In a water monitor, water arrives along the tilt axis and must leave along the barrel, at right angles. This part turns it and carries the barrel. Datum: where the two axes cross.

Along the tilt axis:
- spindle thread M50 x 1.5 from 52 to 64 mm; 45.9 mm wet end with O-ring down to 30 mm, backed off from a floor by up to a turn
- M8 dog-point lock screw at 46 mm, on the side opposite the actuator; its place sets the angle of the tilt stops
- bearing ring clamped at 70 mm with 17 kN; a cover, in whose 56.4 mm bore the part turns, begins at 58 mm

Along the barrel:
- nozzle thread M58 x 1.5 from 86 to 100.5 mm, then an O-ring for a 60 mm bore, and a shoulder at 104 mm
- actuator eye, 20 mm thick, on an M5 bolt parallel to the tilt axis, 59.5 mm above the barrel's axis (spindle on the left, looking along the jet) at 42 mm; its case begins at 52.5 mm

Loads: 12 bar, 350 N back along the barrel, 750 N at the eye. Outdoors; 600 yearly.

Three interfaces that face three ways round a bent passage call for a cored casting. I use A356 in sand, then turn both ends, mill the fork and paint.

The passage is 50 mm with 5 mm walls and a tight 34 mm centre-line radius, so the turn starts close behind the spindle's end. The jet bends the neck with 350 N x 70 mm = 25 N m, which is about 4 MPa in its 56 mm spigot.

The neck's floor lies half a pitch beyond the spindle's nominal end. The spindle can then be backed off until the lock screw finds its slot. That screw has a cast boss.

The nozzle socket is 69 mm outside, which leaves 4.5 mm round the 60 mm sealing bore.

The actuator's post is cast on, so it needs no bracket. A 20.4 mm slot leaves two cheeks of 5.3 mm. At 750 N the bolt bears on each with 375/(5.3 x 5) = 14 MPa. The post is 19.5 mm long and ends just short of the actuator's case.

The part in FreeCAD (millimetres):

```python
"""Elbow. From the datum the barrel runs along +z, the spindle lies toward -y and the actuator toward +x.

The neck's heights count outward from the tilt housing's cover face, 72 mm from the datum: -26 is 46 mm from it.
"""

import math
import FreeCAD as App
import Part
from FreeCAD import Vector

TILT_FLANGE = 56  # the monitor's pan axis to the flange that carries the tilt housing
BARREL_OFFSET = 98  # pan axis to the barrel's centre line
HOUSING_LENGTH = 82
NECK_R = 38
M5_CLEAR = 5.3
THRUST_Z = -2
NECK_TOP, LOCK_Z = -15, -26
SPINDLE_THREAD = 50
FINE_PITCH = 1.5
SPINDLE_PLAY = FINE_PITCH / 2
SPINDLE_END = -42
THREAD_END = -20
NECK_FLOOR, NECK_THROAT_R, NECK_SEAL_R = SPINDLE_END - SPINDLE_PLAY, 21.5, 23
NECK_SPIGOT = [(27.4, THRUST_Z), (28, THRUST_Z - 1), (28, NECK_TOP), (NECK_R - 0.5, NECK_TOP), (NECK_R, NECK_TOP - 0.5)]
NECK_RELIEF = (SPINDLE_THREAD / 2 + 0.3, THREAD_END - 3, THREAD_END)
NECK_BORE = [(25.5, THRUST_Z), (SPINDLE_THREAD / 2, THRUST_Z - 1.2), (SPINDLE_THREAD / 2, THREAD_END - 1), (24.2, THREAD_END - 1), (24.2, -32), (NECK_SEAL_R, -34),
             (NECK_SEAL_R, NECK_FLOOR), (NECK_THROAT_R, NECK_FLOOR)]
PIPE_R, WATER_R = 30, 25
SWIVEL_Y = TILT_FLANGE - HOUSING_LENGTH + BARREL_OFFSET  # barrel centre line to the tilt housing's cover face
ELBOW_R, SOCKET_R, SOCKET_Z, SOCKET_END = 34, 34.5, 77, 104
ELBOW_COLLAR = [(NECK_R, -32, 3), (PIPE_R, -36.2, 2.5), (PIPE_R, ELBOW_R - SWIVEL_Y)]
WATERWAY_Z = NECK_FLOOR - 4  # where the cored bend opens out behind the neck's floor
LOCK_BOSS_R, LOCK_BOSS_TOP = 6.5, 42
NOZZLE_THREAD = 58  # M58 x 1.5
SOCKET_BORE = [(30.4, SOCKET_END), (30, SOCKET_END - 0.5), (30, 100.3), (NOZZLE_THREAD / 2, 99.3), (NOZZLE_THREAD / 2, 80)]
SOCKET_RELIEF = (29.4, 80, 84)
ROD_X = 59.5
REAR_PIN_Z = 42
POST_FOOT, POST_TOP, POST_LENGTH, POST_W, POST_CHEEK, FORK_W, FORK_CUTTER = 20, 68.5, 19.5, 31, 54, 20.4, 15.875

ELBOW_SWIVEL = App.Placement(Vector(0, -SWIVEL_Y, 0), App.Rotation(Vector(1, 0, 0), 90))


def outline(points, radii):
    """A closed wire through the corners, each rounded to its radius; 0 leaves it sharp."""
    corners = []
    for i, (p, r) in enumerate(zip(points, radii)):
        if not r:
            corners.append((p, None, p))
            continue
        before = (points[i - 1] - p).normalize()
        after = (points[(i + 1) % len(points)] - p).normalize()
        half = before.getAngle(after) / 2
        middle = (before + after).normalize()
        reach = r / math.tan(half)
        corners.append((p + before * reach, p + middle * (r / math.sin(half) - r), p + after * reach))
    edges = []
    for (start, middle, end), following in zip(corners, corners[1:] + corners[:1]):
        if middle is not None:
            edges.append(Part.Arc(start, middle, end).toShape())
        edges.append(Part.LineSegment(end, following[0]).toShape())
    return Part.Wire(edges)


def turned(points, place=App.Placement()):
    """The half section through (radius, height) corners, revolved about the placement's z; a third number rounds that corner."""
    wire = outline([Vector(p[0], 0, p[1]) for p in points], [p[2] if len(p) > 2 else 0 for p in points])
    solid = Part.Face(wire).revolve(Vector(0, 0, 0), Vector(0, 0, 1), 360)
    return solid.transformed(place.toMatrix())


def band(inner, outer, low, high):
    return [(inner, low), (outer, low), (outer, high), (inner, high)]


def filled(points):
    """The corners closed on the axis."""
    return [(0, points[0][1]), *points, (0, points[-1][1])]


def post_wire(x, inset):
    w, h, r = POST_W / 2 + 1.4 - inset, POST_LENGTH / 2 - inset, 3 - inset
    points = [Vector(x, y, REAR_PIN_Z + z) for y, z in ((-w, -h), (w, -h), (w, h), (-w, h))]
    return outline(points, [r] * 4)


def slot(x, y, length, width):
    """A slot with its round end about (x, y), open toward +x."""
    r = width / 2
    end = Part.Arc(Vector(x, y - r, 0), Vector(x - r, y, 0), Vector(x, y + r, 0)).toShape()
    sides = Part.makePolygon([Vector(x, y + r, 0), Vector(x + length, y + r, 0), Vector(x + length, y - r, 0), Vector(x, y - r, 0)])
    return Part.Face(Part.Wire([end, *sides.Edges]))


def fork_cuts(z):
    """What is milled from the actuator's post: the U for its eye, and the outsides of both cheeks."""
    slots = [slot(ROD_X, 0, FORK_W, FORK_W)]
    slots += [slot(POST_CHEEK, side * (POST_W + FORK_CUTTER) / 2, 20, FORK_CUTTER) for side in (-1, 1)]
    depth = POST_LENGTH / 2 + 1
    return [s.translated(Vector(0, 0, z - depth)).extrude(Vector(0, 0, 2 * depth)) for s in slots]


def elbow_bend(radius):
    """The elbow's quarter turn."""
    section = Part.Face(Part.Wire(Part.makeCircle(radius, Vector(0, 0, ELBOW_R))))
    return section.revolve(Vector(0, -ELBOW_R, ELBOW_R), Vector(-1, 0, 0), 90)


def elbow_body():
    """The elbow's outside."""
    neck = turned(filled([*NECK_SPIGOT, *ELBOW_COLLAR]), ELBOW_SWIVEL)
    barrel = turned(filled([(PIPE_R, ELBOW_R), (PIPE_R, SOCKET_Z - 6, 4), (SOCKET_R, SOCKET_Z, 4), (SOCKET_R, SOCKET_END)]))
    inset = (POST_TOP - POST_FOOT) * math.tan(math.radians(1))
    post = Part.makeLoft([post_wire(POST_FOOT, 0), post_wire(POST_TOP, inset)], True, True)
    body = elbow_bend(PIPE_R).fuse(barrel).fuse(neck).fuse(post).removeSplitter()

    # The sharp edges where the post meets the pipe
    corners = [e for e in body.Edges
               if POST_FOOT < e.CenterOfMass.x < PIPE_R + 1 and abs(e.CenterOfMass.z - REAR_PIN_Z) < POST_LENGTH / 2]
    body = body.makeFillet(3, corners)

    boss = Part.makeCone(LOCK_BOSS_R, LOCK_BOSS_R + 9 * math.tan(math.radians(4)), 9, LOCK_TOP, Vector(1, 0, 0))
    return body.fuse(boss)


def elbow_waterway(end):
    """The cored passage, from the neck's floor on."""
    way = elbow_bend(WATER_R).fuse(Part.makeCylinder(WATER_R, end - ELBOW_R, Vector(0, 0, ELBOW_R)))
    return way.cut(Part.makeBox(100, 100, 100, Vector(-50, -SWIVEL_Y - WATERWAY_Z - 100, -50)))


LOCK_TOP = ELBOW_SWIVEL.multVec(Vector(-LOCK_BOSS_TOP, 0, LOCK_Z))

elbow = elbow_body()
for tool in [
    elbow_waterway(SOCKET_RELIEF[1]),
    turned(filled([*NECK_BORE, (NECK_THROAT_R, WATERWAY_Z - 3)]), ELBOW_SWIVEL),
    turned(band(0, *NECK_RELIEF), ELBOW_SWIVEL),
    turned(filled(SOCKET_BORE)),
    turned(band(0, *SOCKET_RELIEF)),
    *fork_cuts(REAR_PIN_Z),
    Part.makeCylinder(M5_CLEAR / 2, 2 * POST_W, Vector(ROD_X, -POST_W, REAR_PIN_Z), Vector(0, 1, 0)),
    Part.makeCylinder(4, LOCK_BOSS_TOP - 20, LOCK_TOP, Vector(1, 0, 0)),
]:
    elbow = elbow.cut(tool)

result = elbow.removeSplitter()
Part.show(result)
```
